On a reducer's crank, a roller cage needs an end stop. All diameters here are about the crank's axis unless I say otherwise.

Your part fills the 1 mm gap between the end of a 27 mm throw, which is 1.3 mm off the axis, and the 26.6 mm back face of a tapered bearing's cone. The cone clamps it. The journal is 15 mm and grows through a radius to 16.6 mm where it meets the throw. The cage's rim runs from 29.5 to 37.5 mm about the throw's own centre, and rubs lightly as it turns. The rollers lie in the ring between 27 and 40 mm about that same centre, and grease has to reach them past your part. A 38 mm bore begins level with it. We use 20,000 a year.

A flat ring does it: 33 mm outside, 16.4 mm inside, 1 mm thick. The outside diameter is a compromise. On the side where the cage swings away, its rim starts at 14.75 + 1.3 = 16.05 mm from the crank's axis, so a 16.5 mm radius still overlaps it by 0.45 mm. Going wider would close off the grease; this size leaves over half of the rollers' room open.

The bore is slightly smaller than the 16.6 mm end of the journal's radius, so its rounded edge centres the washer there.

Spring steel resists the cage's rubbing. At 20,000 a year the rings are blanked from hardened strip, which needs no later quench to warp them, then ground flat and tumbled to round the edges.

The model, in CadQuery:

```python
"""Crank washer."""

import cadquery as cq

WASHER_D, WASHER_T = 33, 1  # it stops the cage's rim, and leaves over half of the rollers' room open to the grease
WASHER_BORE_D = 16.4  # its tumbled edge centres on the undercut's radius
outside_d = WASHER_D
inside_d = WASHER_BORE_D
thickness = WASHER_T

ring = (
    cq.Workplane("XY")
    .circle(outside_d / 2)
    .circle(inside_d / 2)
    .extrude(thickness)
)

result = ring
```
